Design the arm that carries the front pair of road wheels on each track; 120 a year.

The datum is the pivot, with y rearward and z up, in mm. The wheels' axle is at (-105, -110) and the damper's eye at (-13, 52), all in one middle plane.

- Pivot: a 20 mm pin between plates 39 apart, with two pressed bushes, 23 outside and 16.5 long, with 1.5 mm flanges.
- Axle: two 6204 bearings (20 × 47 × 14) with an 18 mm spacer between their inner rings. The wheels clamp the inner rings and turn with the axle.
- Damper: a fork with a 16.4 mm slot, 19 mm deep from its pin. The eye's bush is 12 outside and 15 long.

At full bump the damper presses with 5.6 kN on a lever of 53 mm. Mud, water and stones are normal.

The damper's moment, 5.6 × 53 = 300 N m, runs down the leg to the wheels. I mill the arm from 6061-T6 plate, from both sides. At this volume a forging die would not pay.

The web is 16 mm thick, to enter the fork. The wheel leg tapers from 40 to 32 mm wide. Where it leaves the pivot boss the moment is about 257 N m, and 257,000 / (16 × 39² / 6) = 63 MPa, well below the alloy's yield.

The pivot boss is 35.8 mm wide, so with two flanges it fills 38.8 of the 39 mm. The axle hub is 46 mm wide, the length of both bearings and the spacer. A circlip groove behind each bearing seat gives the outer ring its shoulder, so the bore is cut straight through. The seats are 0.02 mm under size for a light press fit. Inside corners have an 11 mm radius, which eases stress and suits a stout cutter.

CAD program (CadQuery, mm):

```python
"""Front swing arm: k = 0 picks it from lists that also hold the other arms and the idler's lever.
The pivot is the origin; x runs rearward and y up, which are the brief's y and z, and z runs across the robot from the arm's middle plane."""

import math
import cadquery as cq

SEAT_GRIP = 0.02
BAND_T = 12
RIB_H = 8
WHEEL_R = 80
ROAD_Z = WHEEL_R + BAND_T + RIB_H
IDLER = (335, 272)
ROAD_Y, ROAD_PITCH = -285, 415
WHEELS = [(ROAD_Y + k * ROAD_PITCH, ROAD_Z) for k in range(3)] + [IDLER]
WHEEL_BEARING, CIRCLIP_GROOVE, BEARING_GAP = (20, 47, 14), (49.5, 1.85), 18  # 6204-2RS and DIN 472
HUB_T = BEARING_GAP + 2 * WHEEL_BEARING[2]
ARM_T, ARM_WEB, ARM_ROOT, ARM_TIP, HUB_R, BOSS_R, EYE_ROOT, EYE_R, ARM_FILLET = 35.8, 16, 20, 16, 30, 21, 17, 11, 11
WHEEL_SEAT = WHEEL_BEARING[1] - SEAT_GRIP
PIVOTS = [(-180, 210), (215, 208), (292, 186), (388, 221)]  # the swing arms from the front, and the idler's lever
EYES = [(-193, 262), (138, 171), (260, 268), (317, 315)]
PIVOT_D = 20
EYE_BUSH = (10, 12, 15)


def polar(r, degrees, centre=(0, 0)):
    return centre[0] + r * math.cos(math.radians(degrees)), centre[1] + r * math.sin(math.radians(degrees))


def arm_legs(k):
    """The wheel's centre and the eye, seen from the pivot."""
    (px, py), (wx, wy), (ex, ey) = PIVOTS[k], WHEELS[k], EYES[k]
    return (wx - px, wy - py), (ex - px, ey - py)


def leg_sides(end, root, tip):
    """The directions, in degrees, that the right and left sides of a tapered leg face."""
    along = math.degrees(math.atan2(end[1], end[0])) % 360
    spread = math.degrees(math.acos((root - tip) / math.hypot(*end)))
    return along - spread, along + spread


def inside_corner(centre, r, distance, facing, turn):
    """The fillet between a circle and a leg's side: its end on the circle, its middle and its end on the side."""
    at = facing + turn * math.degrees(math.acos((distance + ARM_FILLET) / (r + ARM_FILLET)))
    middle = polar(r + ARM_FILLET, at, centre)
    return polar(r, at, centre), polar(-ARM_FILLET, (at + facing) / 2, middle), polar(-ARM_FILLET, facing, middle)


def disc(r, t, centre=(0, 0)):
    """A round plate, centred on the arm's middle plane."""
    return cq.Workplane("XY", origin=(*centre, -t / 2)).circle(r).extrude(t)


k = 0

(wheel, eye), (groove, high), seat = arm_legs(k), CIRCLIP_GROOVE, WHEEL_SEAT / 2
wheel_front, wheel_rear = leg_sides(wheel, ARM_ROOT, ARM_TIP)
eye_rear, eye_front = leg_sides(eye, EYE_ROOT, EYE_R)

# the inside corners at the hub and the boss
hub_rear = inside_corner(wheel, HUB_R, ARM_TIP, wheel_rear, 1)
hub_front = inside_corner(wheel, HUB_R, ARM_TIP, wheel_front, -1)
boss_low = inside_corner((0, 0), BOSS_R, ARM_ROOT, wheel_rear, -1)
boss_high = inside_corner((0, 0), BOSS_R, EYE_ROOT, eye_rear, 1)

# the centre of the fillet between the two legs
a, b = math.radians(wheel_front), math.radians(eye_front)
p, q = ARM_ROOT + ARM_FILLET, EYE_ROOT + ARM_FILLET
crotch = (
    (p * math.sin(b) - q * math.sin(a)) / math.sin(b - a),
    (q * math.cos(a) - p * math.cos(b)) / math.sin(b - a),
)

# both legs, from the hub's centre round the pivot to the eye and back
web = (
    cq.Workplane("XY", origin=(0, 0, -ARM_WEB / 2))
    .moveTo(*wheel)
    .lineTo(*hub_rear[0])
    .threePointArc(hub_rear[1], hub_rear[2])
    .lineTo(*boss_low[2])
    .threePointArc(boss_low[1], boss_low[0])
    .lineTo(0, 0)
    .lineTo(*boss_high[0])
    .threePointArc(boss_high[1], boss_high[2])
    .lineTo(*polar(EYE_R, eye_rear, eye))
    .threePointArc(polar(EYE_R, (eye_rear + eye_front) / 2, eye), polar(EYE_R, eye_front, eye))
    .lineTo(*polar(-ARM_FILLET, eye_front, crotch))
    .threePointArc(
        polar(-ARM_FILLET, (wheel_front + eye_front) / 2, crotch),
        polar(-ARM_FILLET, wheel_front, crotch),
    )
    .lineTo(*hub_front[2])
    .threePointArc(hub_front[1], hub_front[0])
    .close()
    .extrude(ARM_WEB)
)

# bearing seats, with a circlip groove behind each
half = [
    (seat, BEARING_GAP / 2 - high),
    (groove / 2, BEARING_GAP / 2 - high),
    (groove / 2, BEARING_GAP / 2),
    (seat, BEARING_GAP / 2),
    (seat, HUB_T / 2 - 0.5),
    (seat + 0.5, HUB_T / 2),
    (0, HUB_T / 2),
]
seats = (
    cq.Workplane("XZ")
    .polyline(half + [(r, -z) for r, z in half[::-1]])
    .close()
    .revolve(360, (0, 0, 0), (0, 1, 0))
    .translate((*wheel, 0))
)

result = (
    web.union(disc(BOSS_R, ARM_T))
    .union(disc(HUB_R, HUB_T, wheel))
    .cut(seats)
    .cut(disc((PIVOT_D + 3) / 2, ARM_T))
    .cut(disc(EYE_BUSH[1] / 2, ARM_WEB, eye))
)
```
